This removable panel closes one end of a control box that stands on a clean-room floor, and lets out or in the 55 m³/h of air that a fan at the other end moves over the drives. Measured from the box's near face and underside, the opening lies between a 1.5 mm cover and the inside of the far wall at 273 mm, and between a 2 mm floor and a lip whose underside is 306 mm up; M4 screws come through the cover 288 mm up and through the far wall 103 mm up, both 12 mm inside the box's end. An earth tab for a 6.3 mm connector is joined to the panel's inside, 36 mm from the near face and 24 mm up; there is 208 V behind it, so no finger may get in, and 40 are needed a year.

Air must pass and fingers must not. The panel has four slots, 225 x 6 mm, near the top and two rows of thirteen 9 mm holes lower down. Together they open about 7,000 mm², so 55 m³/h passes at 0.0153/0.0070 = 2.2 m/s. Neither a 6 mm slot nor a 9 mm hole admits a 12 mm test finger.

It is 2 mm DC01 sheet, laser-cut, with a flange folded back along each side. The flanges fit between cover and far wall and hold the M4 threads, so both screws go in from outside and no loose nut can fall among live parts.

The flanges are 298 mm high and start 5 mm up, clear of the floor's bend and the lip above. The face itself is 308 mm high and covers the gaps they leave.

The panel is powder coated after the earth tab is welded on. The tab is masked, because paint would insulate it, and so are the two M4 threads, which it would clog.

CAD program (OpenSCAD, mm):

```openscad
// Floor box front.

$fn = 96;

SHEET = 1.5;
FLOOR_BOX = [365, 275, 310];
CASE_T = 2;
PITCH = 0.7;         // M4
SCREW_D = 4;
SCREW_LENGTH = 5;
eps = 0.01;

length = FLOOR_BOX[0];
width = FLOOR_BOX[1];
height = FLOOR_BOX[2];
flange = 24;

// Where the near and far flanges lie: behind the cover's screws, and against the far wall.
near = SHEET;
far = width - CASE_T;


module block(x0, x1, y0, y1, z0, z1) {
    translate([x0, y0, z0])
        cube([x1 - x0, y1 - y0, z1 - z0]);
}

module oblong(u0, u1, v0, v1, radius) {
    translate([u0 + radius, v0 + radius])
        offset(r = radius)
            square([u1 - u0 - 2 * radius, v1 - v0 - 2 * radius]);
}

// The front and its two flanges, bent to an inside radius of CASE_T.
module folded() {
    back = length - flange;
    run_out = 10;
    translate([0, 0, 5])
        linear_extrude(height - 12)
            intersection() {
                translate([back, near])
                    square([flange + 3, far - near]);
                difference() {
                    oblong(back - run_out, length + 3, near, far, 2 * CASE_T);
                    oblong(back - run_out, length + 3 - CASE_T,
                           near + CASE_T, far - CASE_T, CASE_T);
                }
            }
}

// Tapped hole for a screw, three pitches deeper than its tip, from the origin along +y.
module tap(grip) {
    translate([0, -eps, 0])
        rotate([-90, 0, 0])
            cylinder(d = SCREW_D, h = SCREW_LENGTH - grip + 3 * PITCH + eps);
}

module case_front() {
    difference() {
        union() {
            folded();
            block(length + 3 - CASE_T, length + 3, near + 6, far - 6, 1, height - 1);
        }
        // cover screw
        translate([length - 12, near, height - 22])
            tap(SHEET);
        // front screw
        translate([length - 12, far, height / 3])
            mirror([0, 1, 0])
                tap(CASE_T);
    }
}


difference() {
    case_front();

    for (z = [height - 28, height - 38, height - 48, height - 58])
        translate([length, 0, 0])
            rotate([90, 0, 90])
                linear_extrude(3 + eps)
                    oblong(25, width - 25, z - 3, z + 3, 2);

    for (y = [40 : 16 : width - 30], z = [height - 130, height - 190])
        translate([length, y, z])
            rotate([0, 90, 0])
                cylinder(d = 9, h = 3 + eps);
}
```
